This shaft carries a gear wheel's torque into a long drive tube inside a robot's forearm, at up to 2,470 rpm and 25 N m at peak. From the rear face of its first bearing, in millimetres, it carries: a ball bearing 15 × 32 × 9 at 0 to 9; the wheel, bored 15, at 9 to 30; a bearing 15 × 28 × 7 at 34 to 41; a bearing 15 × 24 × 5 at 194 to 199; and the tube, whose 15 mm bore runs from 207 to 258. Between the last two bearings it turns inside a 20 mm bore. A spring presses the row of bearings forward with 270 N, and the tube must slide on at assembly. 150 a year.

All seats are 15 mm, so the shaft is 15 mm or just under almost throughout and is turned from C45. At 258 mm long it is slender, and the tailstock supports it. The only larger place is a 19 mm collar from 30 to 34. It separates the wheel from the second bearing and passes the spring's push along the row.

The second bearing's inner ring turns with the shaft and needs a snug fit, but it can only come on from the front. At full seat size throughout, it would have to be pressed along 168 mm of shaft, from 202 back to 34. So the shaft is relieved to 14.8 mm from 42 to 193, which leaves only the two seats tight, 17 mm in all. The ring still crosses the third bearing's seat and may score it, so it is pressed on oiled, and that seat is checked before its own bearing follows.

The front end is reduced to 14.96 mm from 202 on, so that the tube slides over it without play that matters. Torque passes through two 5 mm parallel keys, 16 mm long under the wheel and 25 mm long under the tube. Their seats are 3 mm deep. Counting only the 12 mm core that they leave, 25 N m gives a shear of 74 MPa, which C45 bears without hardening.

The model, in CadQuery:

```python
"""J6 shaft. z runs forward along it, and the rear face of its first bearing lies at z = -234."""

import cadquery as cq

KEYS = {5: 3}  # DIN 6885, by width: depth in the shaft


def stepped(start, steps, lead):
    """(radius, z) along diameters that each end at a z, with a chamfer on every corner that stands out."""
    points = []
    diameters = [d for d, _ in steps]
    for before, (d, end), after in zip([0] + diameters, steps, diameters[1:] + [0]):
        first, last = (min(lead, max((d - other) / 4, 0), (end - start) / 4) for other in (before, after))
        if first:
            points.append((d / 2 - first, start))
        points += [(d / 2, start + first), (d / 2, end - last)]
        if last:
            points.append((d / 2 - last, end))
        start = end
    return points


def turned(start, outside, lead=0.5):
    """A round shape on the z axis; outside is (diameter, z at its end)."""
    profile = [(0, start)] + stepped(start, outside, lead) + [(0, outside[-1][1])]
    return cq.Workplane("XZ").polyline(profile).close().revolve(360, (0, 0, 0), (0, 1, 0))


def key_seat(d, wide, long, z):
    """The cutter for a key's seat on the +x side of a shaft."""
    depth = KEYS[wide]
    return cq.Workplane("YZ", origin=(d / 2 - depth, 0, z)).slot2D(long, wide, 90).extrude(depth + 1)


BEARINGS = {6002: (15, 32, 9), 6802: (15, 24, 5), 6902: (15, 28, 7)}
CASE_REAR = -225
WHEEL_W = 18
WHEEL_STEP = 22
WHEELS_AT = {axis: CASE_REAR + 3 + k * WHEEL_STEP for k, axis in enumerate(("J6", "J5"))}  # from the rearmost gears to the foremost
TUBE_KEY = (5, 25)
KEY_BACK = 8
SLIDING = 0.04
TUBES = {"J5": {"spigot": 37, "rear": -72}, "J6": {"bore": 15, "spigot": 50, "rear": -27}}

J6_WHEEL_KEY = (5, 16, WHEELS_AT["J6"] + WHEEL_W / 2 - 1)
STEADY_AT = TUBES["J5"]["rear"] + TUBES["J5"]["spigot"] - BEARINGS[6802][2]  # the third bearing
RELIEF = 0.2  # off the shaft between the second and third bearings, so that the second slides to its seat

tube = TUBES["J6"]
bore = tube["bore"]
spigot_end = tube["rear"] + tube["spigot"]
tube_key_at = spigot_end - KEY_BACK - TUBE_KEY[1] / 2

shaft = turned(
    CASE_REAR - BEARINGS[6002][2] - 1,
    [
        (bore, WHEELS_AT["J6"] + WHEEL_W),
        (bore + 4, WHEELS_AT["J5"]),
        (bore, WHEELS_AT["J5"] + BEARINGS[6902][2] + 1),
        (bore - RELIEF, STEADY_AT - 1),
        (bore, tube["rear"] - 5),
        (bore - SLIDING, spigot_end),
    ],
)
shaft = shaft.cut(key_seat(bore, *J6_WHEEL_KEY))
shaft = shaft.cut(key_seat(bore, *TUBE_KEY, tube_key_at))

result = shaft
```
